The moving rod of an outdoor screwjack is a stainless tube, 28 mm outside and 23 mm inside. This part closes its outer end and takes the M10 male rod end that pulls on the load.

Measured from the tube's end face: the tube is threaded M25x1 to 18 mm deep, and its mouth is opened to 25.4 mm for the first 3 mm. The rod end's shank goes 18 mm into this part, with a lock nut on top.

The pull is 0.8 kN in normal work and 1.4 kN at the drive's current limit; the screw inside also twists the rod with up to 3.7 Nm. No water may get into the tube. The jack's guide, bored 28.35 mm, and its rubber wiper are slid on over this end. Make 25 a year.

Water must stay out of the tube, so the M10 thread is blind: 20.5 mm for the 18 mm shank, drilled to 23 mm and finished there with a flat-bottomed drill, with 3 mm of metal left below. The common drill that goes first must stop with its point at 23 mm: at full width there, its 118° point would reach 2.6 mm deeper and leave only 0.4 mm. At 1.4 kN an M10 shank sees only 24 MPa.

I turn it from 303 stainless bar. A rim 3 mm thick seats on the tube's end, so the twist is taken by a tight shoulder and not by the thread alone. The rim is exactly 28 mm, which lets guide and wiper pass, and its edge is chamfered for the wiper's lip.

Under the rim the M25x1 thread is relieved to 23 mm over 2 mm. A 1.5 mm O-ring lies there against the tube's 25.4 mm mouth, in a gap of 1.2 mm. The thread ends 16 mm down, and a 22 mm nose below gives depth for the blind hole.

There is no room for spanner flats on a 3 mm rim, so two 3 mm holes, 16 mm apart, take a pin spanner.

CAD program (build123d, mm):

```python
"""Rod plug."""

from functools import cache
from build123d import *

ROD_D = 28
ROD_WALL = 2.5
ROD_THREAD_D = 25
THREAD_RELIEF = (23, 2)
PLUG_L, PLUG_RIM, PLUG_SPIGOT, PLUG_THREAD, PLUG_DRILLED = 26, 3, 16, 20.5, 23
PLUG_HOLES = [(-8, 0), (8, 0)]
PLUG_HOLE = (3, 4)
TAP_DRILL = {2: 1.6, 3: 2.5, 4: 3.3, 5: 4.2, 6: 5, 8: 6.8, 10: 8.5}
LEAD_IN = 0.5
UP, DOWN = (0, 0, 1), (0, 0, -1)
BASE = (Align.CENTER, Align.CENTER, Align.MIN)


def at(x, y, z, up=UP, along=None):
    """A place whose own z points along up."""
    along = along or ((1, 0, 0) if abs(up[0]) < 0.9 else (0, 1, 0))
    return Plane((x, y, z), along, up).location


def holes(d, depth, points, way=DOWN):
    """Holes in the part being built, from each point along way."""
    with Locations(*[at(*p, way) for p in points]):
        Cylinder(d / 2, depth, align=BASE, mode=Mode.SUBTRACT)


def on(z, points):
    return [(x, y, z) for x, y in points]


def half_section(points):
    """A turned piece's section from (diameter, z) corners."""
    with BuildSketch(Plane.XZ) as section:
        Polygon(*[(d / 2, z) for d, z in points], align=None)
    return section.sketch


def rod_spigot(length):
    """A thread for the rod's end, from its tip to the shoulder at z = 0, with a relief."""
    floor, width = THREAD_RELIEF
    return [(ROD_THREAD_D - 1.6, -length), (ROD_THREAD_D, 0.8 - length), (ROD_THREAD_D, -width), (floor, -width), (floor, 0)]


ROD_BORE = ROD_D - 2 * ROD_WALL
PLUG_NOSE = [(ROD_BORE - 2, PLUG_RIM - PLUG_L), (ROD_BORE - 1, PLUG_RIM - PLUG_L + LEAD_IN), (ROD_BORE - 1, -PLUG_SPIGOT)]
PLUG_PROFILE = [*PLUG_NOSE, *rod_spigot(PLUG_SPIGOT), (ROD_D, 0), (ROD_D, PLUG_RIM - 1), (ROD_D - 2, PLUG_RIM)]


@cache
def make_rod_plug():
    """Its shoulder lies on z = 0. The rod end's thread is blind and an O-ring lies in the relief, so no water gets into the rod; a pin spanner drives it."""
    top = (0, 0, PLUG_RIM)
    with BuildPart() as plug:
        revolve(half_section([(0, PLUG_RIM - PLUG_L), *PLUG_PROFILE, (0, PLUG_RIM)]), Axis.Z)
        holes(10, PLUG_THREAD, [top])
        holes(TAP_DRILL[10], PLUG_DRILLED, [top])
        holes(*PLUG_HOLE, on(PLUG_RIM, PLUG_HOLES))
    return plug.part


result = make_rod_plug()
```
